- Job: hold the output bearing in an exoskeleton's joint drive, and stop the joint mechanically if control fails. The same piece serves one hip and one knee.
- Datum: drive axis, the bearing's outer face, and the line on which the arm lies at mid travel (45° at the hip, 60° at the knee).
- Bearing: 90 mm outside, standing 2.15 mm out of a 104 mm housing.
- Housing: twelve M3 threads on 97 mm, from the mid line on; one 3 mm dowel on the same circle, 45° towards extension.
- A 74 mm encoder ring turns 4 to 7.5 mm in front of the bearing, on a 68 mm collar.
- Encoder reader: two M2 screws opposite the mid line, 42.3 mm from the axis, 13 mm apart.
- Output arm: 50 mm wide at the hip, 54 at the knee, lying 7.5 to 15.5 mm in front of the bearing.
- Driven travel: hip −17 to 105°, knee 0 to 115°; stop 3 to 5° later.
- Peak torque 100 N·m.
- 40 pieces yearly.

Clamp and stops can be one piece, because the ring already sits where the arm sweeps. It is milled from 7075 plate with both posts left standing, so no joint lies between them and the ring.

The ring is 6 mm thick, so its front face is level with the back of the encoder ring. Its 80 mm bore is 3 mm wider all round, so the two can't rub. A recess 90.02 mm wide and 2 mm deep centres it on the bearing. The bearing stands out 2.15 mm, so the ring presses on it and not on the housing. The single dowel allows one position only.

The posts are 8 mm wide, about 13 mm long and 8.5 mm high, on a radius of 47.5 mm. They stop the knee at −3 and 120°, and the narrower hip arm at −21 and 108°. The knee's arm pushes with 100 / 0.036 = 2.8 kN, 6 mm above the root and at about 44° to the post's length. I estimate 150 MPa there.

The part in CadQuery (millimetres):

```python
"""Stop ring A. Left hip and right knee.

z = 0 lies 19.5 behind the bearing's outer face, and the front points to -z. The mid line is +x, and the arm flexes towards +y.
"""

import math
import cadquery as cq

KNEE_STOPS = (-3, 120)  # hard stops; the same ring stops the hip's narrower arm at -21 and 108
KNEE_MID = 60
EDGE = 0.4  # lead-in on turned edges
CLEARANCE = {3: 3.4}
DOWEL = (3, 10, 5)
PIN_SLIP = 0.02


def polar(r, angle):
    return r * math.cos(math.radians(angle)), r * math.sin(math.radians(angle))


ROLLER_D = 90
ROLLER_LOW = -19.5
HOUSING_D = 104
RING_PCD = 97
RING_BORE, RING_LOW, RING_TOP, POST_D, POST_R, POST_ARC, POST_END = 80, -23.5, -17.5, 8, 47.5, 6, -32
RING_DOWEL = 195
READER_HOLES = [(-42.3, -6.5), (-42.3, 6.5)]
READER_TAP = 2
ARM_W = 54
ARM_HALF_ANGLE = math.degrees(math.asin((ARM_W + POST_D) / 2 / POST_R))


def arc_slot(plane, r, start, sweep, width):
    inner, outer = r - width / 2, r + width / 2
    middle, end = start + sweep / 2, start + sweep
    return (
        plane.moveTo(*polar(inner, start))
        .threePointArc(polar(inner, middle), polar(inner, end))
        .tangentArcPoint(polar(outer, end), relative=False)
        .threePointArc(polar(outer, middle), polar(outer, start))
        .tangentArcPoint(polar(inner, start), relative=False)
        .close()
    )


hand = 1

ring = (
    cq.Workplane("XY", origin=(0, 0, RING_LOW))
    .circle(HOUSING_D / 2)
    .circle(RING_BORE / 2)
    .extrude(RING_TOP - RING_LOW)
    .faces(">Z")
    .workplane()
    .circle((ROLLER_D + PIN_SLIP) / 2)
    .cutBlind(ROLLER_LOW - RING_TOP)
    .faces(">Z")
    .edges(cq.selectors.RadiusNthSelector(0))
    .chamfer(EDGE)
)

for s, stop in zip((-hand, hand), KNEE_STOPS):  # hard stops for the output's arm: 2.8 kN at peak torque
    start = hand * (stop - KNEE_MID) + s * ARM_HALF_ANGLE
    post = arc_slot(cq.Workplane("XY", origin=(0, 0, POST_END)), POST_R, start, s * POST_ARC, POST_D)
    ring = ring.union(post.extrude(RING_LOW - POST_END))

# housing screws
ring = (
    ring.faces(">Z")
    .workplane(origin=(0, 0, RING_TOP))
    .polarArray(RING_PCD / 2, 0, 360, 12)
    .hole(CLEARANCE[3], RING_TOP - RING_LOW)
)

# reader screws, tapped through
ring = (
    ring.faces(">Z")
    .workplane(origin=(0, 0, RING_TOP))
    .pushPoints(READER_HOLES)
    .hole(READER_TAP, RING_TOP - RING_LOW)
)

# dowel, reamed
ring = (
    ring.faces(">Z")
    .workplane(origin=(0, 0, RING_TOP))
    .pushPoints([polar(RING_PCD / 2, RING_DOWEL - 180 - hand * KNEE_MID)])
    .cskHole(DOWEL[0] + PIN_SLIP, DOWEL[0] + PIN_SLIP + 2 * EDGE, 90, RING_TOP - RING_LOW)
)

result = ring
```
